- Drives the turntable of a pallet robot from a reducer shaft that points upward.
- Datum: the shaft's shoulder, z = 0. The shaft is 20 mm in diameter and 32.6 mm long, with a 6 mm key and an M8 thread in its end.
- Mates with a slewing ring of 133 teeth, module 3, 20° pressure angle. Its axis is 228 mm away and its teeth lie from z = 20 to z = 41.
- Below z = 16 the part stands in a 50 mm hole of the mounting plate.
- Steel flags sweep overhead at z = 44. The part and its retaining screw must stay below them.
- Torque at the shaft: 34 N m rated, 86 N m at peak, in both directions.
- Grease-lubricated, indoors. One per robot, 300 a year.

The centre distance fixes the tooth count: 2 x 228 / 3 - 133 = 19. The teeth are 24 mm wide, from z = 18 to 42, and overlap the ring's on both sides. At peak the tooth force is 86 / 0.0285 = 3.0 kN, or about 140 MPa at the root.

Each tooth of the pinion is loaded seven times per turn of the ring, so I hob it from 16MnCr5 and case harden it. The bore is ground last, to true it after hardening.

The key decides the length. A 38 mm hub runs 18 mm down from the teeth, into the plate's hole, and makes the bore 33 mm long. A 32 mm key then bears about 118 MPa at peak. With only the 15 mm of bore inside the teeth it would be about 230 MPa.

The top is recessed 9 mm deep and 34 mm wide. Washer and screw head sink into it and end at about z = 42.4, under the flags.

The model, in FreeCAD:

```python
"""Pinion. Here z = 0 is the underside of the teeth, 18 mm above the shaft's shoulder."""

import math
import FreeCAD as App
import Part
from FreeCAD import Vector


def sind(a):
    return math.sin(math.radians(a))


def cosd(a):
    return math.cos(math.radians(a))


LEAD_IN = 0.5
DRIVE_END_D = 20
KEY_W = 6
KEY_ROOM = 2.8
MODULE = 3
PINION_TEETH = 19
BACKLASH = 0.1
PINION_W = 24
PINION_SEAT = 15
PINION_RECESS = 34
PINION_HUB_D = 38
PINION_HUB_L = 18
ROOT_R = 1.4


def turned(outside):
    """A turned piece from a (radius, z) list, from the top down."""
    points = [(0, outside[0][1]), *outside, (0, outside[-1][1])]
    wire = Part.makePolygon([Vector(r, 0, z) for r, z in points + points[:1]])
    return Part.Face(wire).revolve(Vector(0, 0, 0), Vector(0, 0, 1), 360)


def rod(d, top, bottom, c=LEAD_IN):
    return [(d / 2 - c, top), (d / 2, top - c), (d / 2, bottom + c), (d / 2 - c, bottom)]


def bore(d, top, bottom, c=LEAD_IN):
    return [(d / 2 + c, top), (d / 2, top - c), (d / 2, bottom + c), (d / 2 + c, bottom)]


def gear_outline(teeth, first=0):
    """Involute teeth of 20 degrees; the first tooth points that way."""
    pitch = MODULE * teeth / 2
    base, root, tip = pitch * cosd(20), pitch - 1.25 * MODULE, pitch + MODULE

    def roll(r):
        return math.degrees(math.sqrt((r / base) ** 2 - 1) - math.acos(base / r))

    def half(r):
        return 90 / teeth - math.degrees(BACKLASH / 2 / pitch) + roll(pitch) - roll(max(r, base))

    def at(r, side, n):
        a = first + 360 * n / teeth + side * half(r)
        return Vector(r * cosd(a), r * sind(a), 0)

    low = max(base, root)
    edges = []
    for k in range(teeth):
        if base > root:
            edges.append(Part.makeLine(at(root, -1, k), at(base, -1, k)))
        edges.append(Part.Arc(at(low, -1, k), at(pitch, -1, k), at(tip, -1, k)).toShape())
        edges.append(Part.makeLine(at(tip, -1, k), at(tip, 1, k)))
        edges.append(Part.Arc(at(tip, 1, k), at(pitch, 1, k), at(low, 1, k)).toShape())
        if base > root:
            edges.append(Part.makeLine(at(base, 1, k), at(root, 1, k)))
        edges.append(Part.makeLine(at(root, 1, k), at(root, -1, k + 1)))
    return Part.Face(Part.Wire(edges))


PINION_HUB = [(PINION_HUB_D / 2 + 1, 0), (PINION_HUB_D / 2, -1), *rod(PINION_HUB_D, 0, -PINION_HUB_L)[2:]]
PINION_IN = [(PINION_RECESS / 2 + 0.5, PINION_W), (PINION_RECESS / 2, PINION_W - 0.5), (PINION_RECESS / 2, PINION_SEAT), *bore(DRIVE_END_D, PINION_SEAT, -PINION_HUB_L)]

teeth = gear_outline(PINION_TEETH).extrude(Vector(0, 0, PINION_W))

# the upright edges at the roots of the teeth
root = MODULE * PINION_TEETH / 2 - 1.25 * MODULE
root_edges = [
    e for e in teeth.Edges
    if abs(e.CenterOfMass.z - PINION_W / 2) < 0.01
    and math.hypot(e.CenterOfMass.x, e.CenterOfMass.y) < root + 0.01
]
teeth = teeth.makeFillet(ROOT_R, root_edges)

pinion = teeth.fuse(turned(PINION_HUB)).removeSplitter()
pinion = pinion.cut(turned(PINION_IN))
keyway = Part.makeBox(DRIVE_END_D / 2 + KEY_ROOM, KEY_W, PINION_HUB_L + PINION_W, Vector(0, -KEY_W / 2, -PINION_HUB_L))
pinion = pinion.cut(keyway).removeSplitter()

result = pinion
Part.show(result)
```
